This part turns on a welding robot's base and carries its shoulder. Datum: the vertical axis, at the underside of the base; x forward.

- Two equal reducers: spigot 160 mm, flange 189 mm, sixteen M8 on 174 mm. Each seats 40 mm behind its output face, and its motor flange lies 94 mm behind that face.
- First reducer: output face down, at z = 153
- Second: axis at x = 150, z = 515; output face at y = −155, facing −y
- Motors: 130 mm square, 210 mm long
- Base: rim ends at z = 178. A padded stop, 22 mm across, stands at the rear at radius 152, up to z = 213. Travel is ±170°.
- The lower arm sweeps past at y = −130.
- Cables rise at radius 100 to 124, from 95° to 170°. Their clamp lies at z = 198, on two M5 at radius 112, at 83° and 180°.
- Each motor sits on an adapter behind its reducer: 160 mm across, 18 mm thick, held by four M6 on 146 mm.
- The shoulder's stop is a pressed-in 16 mm pin, 40 mm long, 112 mm below the second axis. It ends at y = −139, in a groove of the lower arm.
- A plate for the arm's plugs stands on two M8 posts at z = 264, at x = −85, y = 26 and x = −100, y = −48.

The shoulder carries 600 Nm steadily and 1,960 Nm at peak. Both reducers need fresh grease. We build 300 a year.

Two reducer seats at right angles must stay true to each other under 1,960 Nm. One casting holds both, with no joint between them.

It is cast iron. The mass sits near the vertical axis and the shoulder doesn't lift it, so I take stiffness over lightness. Printed sand forms the motor wells and the curved neck without core boxes.

Below is a tub of 268 mm diameter that starts at z = 182, 4 mm above the base. Above is a shoulder ring, 248 mm across and 90 mm deep. Its face at y = −128 clears the arm by 2 mm. A lofted neck joins them. A pocket in its outer flank takes out thick metal and leaves 11 mm beside the first motor's well.

A knob at the front, about 27 mm thick at the stop, meets the padded stop just past 170°. The cables rise through a curved slot in the tub's floor. Drilled ways lead grease to the motor end of each reducer.

The part in FreeCAD (millimetres):

```python
"""Swivel."""

import FreeCAD as App
import Part
from FreeCAD import Vector
from math import cos, radians, sin, tan


def pos(x, y, z=0):
    return App.Placement(Vector(x, y, z), App.Rotation())


def rot(axis, angle):
    return App.Placement(Vector(), App.Rotation(axis, angle))


X, Y, Z = Vector(1, 0, 0), Vector(0, 1, 0), Vector(0, 0, 1)
SHOULDER_X, SHOULDER_Z = 150, 515
TO_X, FROM_X, TO_Y, FROM_Y, FLIP = rot(Y, 90), rot(Y, -90), rot(X, -90), rot(X, 90), rot(X, 180)
PITCH = {2: 0.4, 3: 0.5, 4: 0.7, 5: 0.8, 6: 1, 8: 1.25, 10: 1.5, 12: 1.75, 16: 2}
TAP_DRILL = {3: 2.5, 4: 3.3, 5: 4.2, 6: 5, 8: 6.8, 10: 8.5, 12: 10.2, 16: 14}
STOCK = 3  # on cast faces that are machined
LEAD = 0.5  # lead-in chamfer
FINE = 1  # the pitch of a grease nipple's or plug's thread
ZERO_MARK = (3, 1)  # a drilled dot on each side of a joint; the two face each other at its zero


def circle_of(d, count, start=0):
    """Places on a bolt circle."""
    return [rot(Z, start + 360 * k / count) * pos(d / 2, 0) for k in range(count)]


def at_angles(d, angles):
    return [rot(Z, a) * pos(d / 2, 0) for a in angles]


def on(frame, places, z=0):
    """A pattern laid on a frame, at height z."""
    return [frame * pos(0, 0, z) * p for p in places]


def under(frame, places, z=0):
    """The same pattern, facing the other way."""
    return [p * FLIP for p in on(frame, places, z)]


def polar(r, angle, centre=Vector()):
    return centre + Vector(r * cos(radians(angle)), r * sin(radians(angle)), 0)


def side(y):
    """The sketch plane at y, with X to the right and Z up."""
    return pos(0, y, 0) * FROM_Y


def pegs(places, d, depth):
    """Cylinders that reach down from their places."""
    peg = Part.makeCylinder(d / 2, depth, Vector(0, 0, -depth))
    return [peg.transformed(p.toMatrix()) for p in places]


def drill(body, places, d, depth):
    return body.cut(pegs(places, d, depth))


def tap(body, places, size, depth, through=False):
    """A thread, plain at its major diameter; a blind one has three pitches of drilled hole below it."""
    body = drill(body, places, size, depth)
    if not through:
        body = drill(body, places, TAP_DRILL[size], depth + 3 * PITCH[size])
    return body


def grease_way(body, place, size, length):
    """The thread of a nipple (M6) or a plug (M10x1), and the drilled way behind it."""
    body = drill(body, [place], size, size + 2)
    return drill(body, [place], size - FINE, length)


def zero_mark(body, *places):
    d, depth = ZERO_MARK
    return drill(body, [p * pos(0, 0, 1) for p in places], d, depth + 1)


def outline(points, place=App.Placement(), grow=0):
    """A closed wire from its corners; a third number is the radius of that corner.

    An outline with all its corners rounded can grow outwards.
    """
    corners = []
    for before, p, after in zip([points[-1], *points], points, [*points[1:], points[0]]):
        corner = Vector(p[0], p[1], 0)
        if len(p) == 2:
            corners.append([corner])
            continue
        r = p[2]
        a = (Vector(before[0], before[1], 0) - corner).normalize()
        b = (Vector(after[0], after[1], 0) - corner).normalize()
        half = a.getAngle(b) / 2
        middle = (a + b).normalize()
        centre = corner + middle * (r / sin(half))
        arc = (corner + a * (r / tan(half)), centre - middle * r, corner + b * (r / tan(half)))
        corners.append([centre + (q - centre) * (1 + grow / r) for q in arc])
    edges = []
    for corner, following in zip(corners, corners[1:] + corners[:1]):
        edges.append(Part.LineSegment(corner[-1], following[0]).toShape())
        if len(following) == 3:
            edges.append(Part.Arc(*following).toShape())
    return Part.Wire(edges).transformed(place.toMatrix())


def bore(body, frame, *steps):
    """A stepped bore into the frame's face: (diameter, depth) from the mouth down, each step with a lead-in."""
    profile, top = [(0, 0)], 0
    for d, depth in steps:
        profile += [(d / 2 + LEAD, -top), (d / 2, -top - LEAD), (d / 2, -depth)]
        top = depth
    section = Part.Face(outline([*profile, (0, -top)], FROM_Y))
    return body.cut(section.revolve(Vector(), Z, 360).transformed(frame.toMatrix()))


def blend(body, radius, *spots):
    """Fillets the edge that passes nearest to each spot."""
    edges = []
    for spot in spots:
        point = Part.Vertex(*spot)
        nearest = min(body.Edges, key=lambda e: e.distToShape(point)[0])
        if not any(nearest.isSame(e) for e in edges):
            edges.append(nearest)
    return body.makeFillet(radius, edges)


def arc_band(inner, outer, start, end, z, height):
    """A curved slot with round ends."""
    c = Vector(0, 0, z)
    r, w, middle = (inner + outer) / 2, (outer - inner) / 2, (start + end) / 2
    band = Part.Wire([
        Part.Arc(polar(outer, start, c), polar(outer, middle, c), polar(outer, end, c)).toShape(),
        Part.Arc(polar(outer, end, c), polar(w, end + 90, polar(r, end, c)), polar(inner, end, c)).toShape(),
        Part.Arc(polar(inner, end, c), polar(inner, middle, c), polar(inner, start, c)).toShape(),
        Part.Arc(polar(inner, start, c), polar(w, start - 90, polar(r, start, c)), polar(outer, start, c)).toShape(),
    ])
    return Part.Face(band).extrude(Vector(0, 0, height))


MOTOR_FRAME = 130
RV_80N = dict(outer=189, spigot=160, flange=(16, 40), length=74, circle=174, screws=16, screw=8,
              adapter=18, adapter_circle=146, adapter_screw=20)
ADAPTER_GAP = 2
ADAPTER_SUNK = 8
OUTPUT_PILOT = 5
STOP_PIN = 16
STOP_PIN_L = 40
STOP_PAD_H = 11


def motor_face(rv):
    return rv["length"] + ADAPTER_GAP + rv["adapter"]


def grease_port(seat, rv, angle, r):
    """The mouth of a way into the gap between a reducer and its adapter."""
    return seat * rot(Z, angle) * pos(r, 0, rv["length"] + ADAPTER_GAP / 2) * TO_X


def case_bolts(rv):
    return circle_of(rv["circle"], rv["screws"], 180 / rv["screws"])


def adapter_bolts(rv):
    return circle_of(rv["adapter_circle"], 4)


BASE_R = 135
BASE_H = 178
COLUMN_H = 158
J1_Z = COLUMN_H - OUTPUT_PILOT
J1_SEAT = pos(0, 0, J1_Z)
J1_MARK = pos(0, 1 - BASE_R, BASE_H + 10) * FROM_Y
TUB_R, TUB_Z, TUB_WALL, TUB_FLOOR, DECK_R, DECK_Z = 134, (182, 288), 8, 198, 98, 264
RING_R, RING_Y, RING_EDGE = 124, (-128, -38), 14
J2_Y, J2_STOP_R = -155, 112
J2_SEAT = pos(SHOULDER_X, J2_Y, SHOULDER_Z) * TO_Y
NECK_ROWS = [(208, -50, 112, -62, 16, 34), (250, -62, 141, -92, 4, 36), (300, -44, 171, -114, -16, 30), (360, -4, 208, -122, -34, 22), (420, 26, 243, -124, -41, 16), (490, 44, 262, -124, -43, 14)]
NECK_POCKET, NECK_POCKET_Y = [(14, 304, 10), (124, 304, 10), (174, 382, 8), (52, 390, 8)], -78
NECK_BLENDS = [(7, [(26, -100, DECK_Z), (88, -100, 264), (115, -68, 228), (129, -34, 232), (133, -8, 255)]), (4, [(130, -123, 393)])]  # into the deck and the tub's wall, and into the ring
KNOB_Z, KNOB_D, KNOB_X = 202, 28, 160
TUB_CHANNEL, HARNESS_SLOT = (40, 180), (95, 170)  # angles
J1_NIPPLE = grease_port(J1_SEAT, RV_80N, 200, TUB_R + 2)
J2_NIPPLE = grease_port(J2_SEAT, RV_80N, 38, RING_R + 5)
J2_MARK = pos(SHOULDER_X - RING_R, RING_Y[0] + 6, SHOULDER_Z) * FROM_X
J2_STOP = pos(SHOULDER_X, RING_Y[0], SHOULDER_Z - J2_STOP_R) * FROM_Y
HARNESS_R = 112
CLAMP_SCREWS = at_angles(2 * HARNESS_R, (83, 180))
JUNCTION_POSTS = [pos(-85, 26), pos(-100, -48)]


def reducer_seat(body, frame, rv, face):
    """The seat of a cycloidal reducer and its motor adapter, behind a face that lies so far past the output's."""
    shoulder = rv["flange"][1]
    body = bore(body, frame * pos(0, 0, face) * FLIP, (rv["outer"] + 2, shoulder - face), (rv["spigot"], motor_face(rv) - face))
    body = tap(body, under(frame, case_bolts(rv), shoulder), rv["screw"], 2 * rv["screw"] + 2)
    return tap(body, under(frame, adapter_bolts(rv), motor_face(rv)), 6, rv["adapter_screw"] + ADAPTER_SUNK - rv["adapter"] + 0.5)


def motor_well(seat, top):
    """The room for a motor, up to a height above its seat."""
    well = MOTOR_FRAME / 2 + 2
    bottom = motor_face(RV_80N) - 2
    square = outline([(-well, -well, 12), (well, -well, 12), (well, well, 12), (-well, well, 12)], pos(0, 0, bottom))
    return Part.Face(square).extrude(Vector(0, 0, top - bottom)).transformed(seat.toMatrix())


def swivel_tub():
    wall = [(0, TUB_Z[0] - STOCK), (TUB_R, TUB_Z[0] - STOCK), (TUB_R - 1, TUB_Z[1], 3), (TUB_R - TUB_WALL - 1, TUB_Z[1], 3), (TUB_R - TUB_WALL, DECK_Z), (0, DECK_Z)]
    # drawn on the -x side, which keeps the seam of the wall away from the neck's fillets
    tub = Part.Face(outline(wall, rot(Z, 180) * FROM_Y)).revolve(Vector(), Z, 360)
    tub = tub.cut(arc_band(DECK_R, TUB_R - TUB_WALL - 1, *TUB_CHANNEL, TUB_FLOOR, DECK_Z - TUB_FLOOR))
    return tub.cut(arc_band(DECK_R + 2, TUB_R - TUB_WALL - 2, *HARNESS_SLOT, TUB_FLOOR, -30))


def swivel_casting():
    rows = [outline([(x0, y0, r), (x1, y0, r), (x1, y1, r), (x0, y1, r)], pos(0, 0, z)) for z, x0, x1, y0, y1, r in NECK_ROWS]
    body = Part.makeLoft(rows, True, False, False, 8)
    depth = 55
    pocket = Part.makeLoft([outline(NECK_POCKET, side(NECK_POCKET_Y)),
                            outline(NECK_POCKET, side(NECK_POCKET_Y - depth), depth * tan(radians(6)))], True, True)
    body = body.cut(pocket)
    floor = [e for e in body.Edges if all(abs(v.Y - NECK_POCKET_Y) < 1e-3 for v in e.Vertexes)]
    body = body.makeFillet(6, floor)
    body = body.fuse(swivel_tub())
    rim = [(0, RING_Y[0] - STOCK), (RING_R, RING_Y[0] - STOCK), (RING_R - 2, RING_Y[1], RING_EDGE), (0, RING_Y[1])]
    shoulder = Vector(SHOULDER_X, 0, SHOULDER_Z)
    body = body.fuse(Part.Face(outline(rim, pos(SHOULDER_X, 0, SHOULDER_Z))).revolve(shoulder, Y, 360))
    knob = [(110, 0), (KNOB_X, 0), (KNOB_X, KNOB_D / 2 - 1, 7), (110, KNOB_D / 2 + 2)]  # it meets the stop on the base
    body = body.fuse(Part.Face(outline(knob, pos(0, 0, KNOB_Z))).revolve(Vector(0, 0, KNOB_Z), X, 360))
    body = blend(body, 4, *[(TUB_R, KNOB_D / 2 * y, KNOB_Z + KNOB_D / 2 * z) for y, z in ((0.7, -0.7), (0.7, 0.7), (-1, 0))])
    for radius, spots in NECK_BLENDS:
        body = blend(body, radius, *spots)
    body = body.fuse(pegs([J1_NIPPLE, J2_NIPPLE], 16, 10))
    # the motors' wells
    body = body.cut(motor_well(J1_SEAT, 700 - J1_Z))
    return body.cut(motor_well(J2_SEAT, -J2_Y))


p = swivel_casting()
p = drill(p, [pos(0, 0, TUB_Z[0]), pos(SHOULDER_X, RING_Y[0], SHOULDER_Z) * TO_Y], 2 * TUB_R + 2, STOCK)
p = reducer_seat(p, J1_SEAT, RV_80N, TUB_Z[0] - J1_Z)
p = reducer_seat(p, J2_SEAT, RV_80N, RING_Y[0] - J2_Y)
p = drill(p, [J2_STOP], STOP_PIN, STOP_PIN_L - STOP_PAD_H)
for nipple, r in ((J1_NIPPLE, TUB_R), (J2_NIPPLE, RING_R)):  # fresh grease goes in at the motor's end and pushes the old through the reducer and out of its output
    p = grease_way(p, nipple, 6, r + 7 - RV_80N["spigot"] / 2)
p = tap(p, on(App.Placement(), CLAMP_SCREWS, TUB_FLOOR), 5, TUB_FLOOR - TUB_Z[0], through=True)
p = tap(p, on(App.Placement(), JUNCTION_POSTS, DECK_Z), 8, 16)
p = zero_mark(p, J1_MARK, J2_MARK)

result = p
Part.show(result)
```
